- Job: closes a service opening low in the right flank of a floor sweeper's plastic cover. Fitters reach two adjusting screws through it.
- Opening, measured from its lower edge: 243 mm wide, 103.5 mm high, open at the bottom, upper corners of 11.5 mm radius. The wall is 5 mm thick.
- Seats: two blocks lie level with the wall's inner face. Each holds a magnet 12.5 mm in from a side of the opening and 57 mm above the lower edge.
- Each magnet pulls 25 N on a self-adhesive steel disc, 14 × 1.5 mm, which this part carries. The blocks have room for the discs.
- A notch 80 mm wide in the sill lets fingers in behind the lower edge.
- It should lie flush with the black cover and come off without tools.
- Indoor use, dust, occasional knocks.
- 200 a year.

The opening settles most of the outline, so what remains is the gap, the sheet and the hold. A gap of 1.5 mm at the sides and top gives a panel of 240 × 102 mm with 10 mm upper corners. Its lower edge ends level with the cover's, where the fingers reach it.

The panel rests on seats at the wall's inner face, so a 5 mm sheet comes flush with the outside. I use black ABS: it is coloured right through, so knocks don't show as bare edges, and the discs' adhesive holds on it. On polyethylene it would not hold well.

The discs sit 11 mm in from the panel's sides, which leaves 4 mm of sheet beside them. The panel needs no hole, fold or thread. It is routed from flat sheet, deburred, and needs no tool of its own. A laser would melt the edges of ABS this thick and give off poisonous fumes, hydrogen cyanide among them.

The model, in FreeCAD:

```python
"""Hatch. Its lower edge lies at y = 98, its sides at x = -270 and -30, and the middle of its thickness at z = 0."""

import FreeCAD as App
import Part
from FreeCAD import Vector

DOOR_T = 5
SKIRT_Z = 98
HATCH_REAR = -30
HATCH_FRONT = -270
HATCH_TOP = 200
HATCH_R = 10

hatch = Part.makeBox(HATCH_REAR - HATCH_FRONT, HATCH_TOP - SKIRT_Z, DOOR_T, Vector(HATCH_FRONT, SKIRT_Z, -DOOR_T / 2))
corners = [e for e in hatch.Edges if abs(e.CenterOfMass.y - HATCH_TOP) < 0.01 and abs(e.CenterOfMass.z) < 0.01]
hatch = hatch.makeFillet(HATCH_R, corners)

result = hatch
Part.show(result)
```
